- Holds one end of a rod whose dogs work the limit switches of a machine slide. Two arms carry each rod, and the machine has two rods.
- Slide: a flat side face with two M10 threads 30 mm apart, in line toward the rod. Datum: the thread nearer to the rod.
- Rod: 16 mm across, parallel to the face and square to the line of the threads. Its axis is 252 mm from the datum and 28 mm behind the plane of the face. It must be held fast but come out for setting.
- The arm travels past a control box, which stands 301 mm from the datum. One arm also passes the rollers of the limit switch, whose crests are 45 mm behind the plane of the face; only the dogs may touch them.
- Load: a switch roller pushes square to the face with about 20 N, an estimate to be tested. The switch opens after 2 mm of its 3 mm stroke.
- Oil and some coolant reach it.
- 80 a year.

This is a light bracket that has to reach far, so stiffness decides its section. The arm is 24 mm wide and 20 mm thick. Under 20 N it bends 20 × 252³/(3 × 210,000 × 16,000) = 0.03 mm, which is nothing beside the 1 mm of stroke that is left once the switch has opened.

- **Material:** S235 bar, milled to shape. Strength hardly matters here. Blackening gives some protection in the oily surroundings.
- **Foot:** widened to 36 mm round the two M10 screws. Two screws keep the arm from swinging.
- **Lug:** the end turns back 42 mm behind the mounting face, because the rod lies behind that plane. It leaves at least 6 mm of steel round the rod, and passes the switch's rollers with 3 mm to spare.
- **Rod hole:** reamed to 16 mm. An M8 set screw from the arm's end holds the rod, so it can be loosened and drawn out.
- **Reach:** the end stays 33 mm short of the control box.

The part in FreeCAD (millimetres):

```python
"""Trip arm.

z = 0 is the slide's face, and +z points away from the slide. The datum, the thread
nearer to the rod, is at x = -48, y = 6; from there the arm reaches toward -x.
"""

import FreeCAD as App
import Part
from FreeCAD import Vector

X, Y, Z = Vector(1, 0, 0), Vector(0, 1, 0), Vector(0, 0, 1)

CLEARANCE = {4: 4.5, 5: 5.5, 6: 6.6, 8: 9, 10: 11, 12: 13.5, 16: 17.5, 20: 22, 24: 26}
TRIP_X = -300
TRIP_Y = -440
TRIP_ROD_D = 16
SLIDE_Y = 468
TRIP_ARM_BOLT_D = 10
TRIP_ARM_GRIP = 20
TRIP_ARM_BOLTS = [(-48, 6), (-18, 6)]
TRIP_SCREW_AT = Vector(TRIP_X - TRIP_ROD_D / 2 - 12, 0, -SLIDE_Y - TRIP_Y)


def prism(corners, height):
    """An outline through corners (x, y) or (x, y, radius), extruded up from z = 0."""
    points = [Vector(c[0], c[1], 0) for c in corners]
    solid = Part.Face(Part.makePolygon(points + points[:1])).extrude(Z * height)
    for x, y, radius in (c for c in corners if len(c) == 3):
        middle = Vector(x, y, height / 2)
        edges = [e for e in solid.Edges if e.CenterOfMass.distanceToPoint(middle) < 1e-4]
        solid = solid.makeFillet(radius, edges)
    return solid


rod = Vector(TRIP_X, 0, -SLIDE_Y - TRIP_Y)

arm = prism([(TRIP_X - 16, -12), (-2, -12, 6), (-2, 24, 6), (-96, 24, 6), (-108, 12, 12), (TRIP_X - 16, 12)], TRIP_ARM_GRIP)
block = Part.makeBox(32, 24, 14 - rod.z, Vector(TRIP_X - 16, -12, rod.z - 14))
arm = arm.fuse(block).removeSplitter()

bores = [
    Part.makeCylinder(TRIP_ROD_D / 2, 24, rod - Y * 12, Y),
    Part.makeCylinder(8 / 2, 20, TRIP_SCREW_AT, X),
]
for x, y in TRIP_ARM_BOLTS:
    bores.append(Part.makeCylinder(CLEARANCE[TRIP_ARM_BOLT_D] / 2, TRIP_ARM_GRIP, Vector(x, y, 0)))
for bore in bores:
    arm = arm.cut(bore)

result = arm.removeSplitter()
Part.show(result)
```
